- Holds the lower part of a cart's side skirt against being pushed in.
- Heights are from the floor. Above it is the flat underside of a frame arm, 80 mm wide, at 468. The arm ends against the skirt.
- Beside it is the skirt's flat inner face, a 4 mm sheet.
- Below it the skirt folds inward as a foot 40 mm wide, top face at 54, with an inside bend radius of 5.
- Load: a push of 500 N at the skirt's lower edge, from a trolley or a foot.
- 240 a year, all alike on both sides of the cart.

A push at the bottom makes this a cantilever hanging from the frame arm, so it needs depth square to the skirt. A 40 × 40 × 4 angle in S235 gives that: one leg lies flat on the skirt for welding, and the other stands 40 mm inward. The push gives 500 N × 418 mm = 209 N m. Taken alone, without the skirt's help, an angle also bends sideways, so this moment falls on both its principal axes, 148 N m on each. At the tip of the standing leg their moduli are 2.88 and 1.26 cm³, which makes 51 + 117 = about 168 MPa, below the yield of 235.

The length is 409 mm, from the arm at 468 down to 59. The stay stops 5 mm above the foot, which clears the bend radius, so its end needs no notch.

Both cuts are square and there are no holes. The same piece serves left and right.

CAD program (FreeCAD, mm):

```python
"""Skirt stay. Its lower end is at z = 0, which is 59 above the floor."""

import FreeCAD as App
import Part
from FreeCAD import Vector

HEIGHT = 600
CLEARANCE = 50
DECK_T = 12
UNDER = HEIGHT - DECK_T
SKIRT_T = 4
SKIRT_R = 5
MEMBER_H = 120
ANGLE_W = 40
ANGLE_T = 4
STAY_L = UNDER - MEMBER_H - CLEARANCE - SKIRT_T - SKIRT_R
length = STAY_L

profile = Part.makePolygon([
    Vector(0, 0, 0),
    Vector(ANGLE_W, 0, 0),
    Vector(ANGLE_W, ANGLE_T, 0),
    Vector(ANGLE_T, ANGLE_T, 0),
    Vector(ANGLE_T, ANGLE_W, 0),
    Vector(0, ANGLE_W, 0),
    Vector(0, 0, 0),
])
angle = Part.Face(profile).extrude(Vector(0, 0, length))

result = angle
Part.show(result)
```
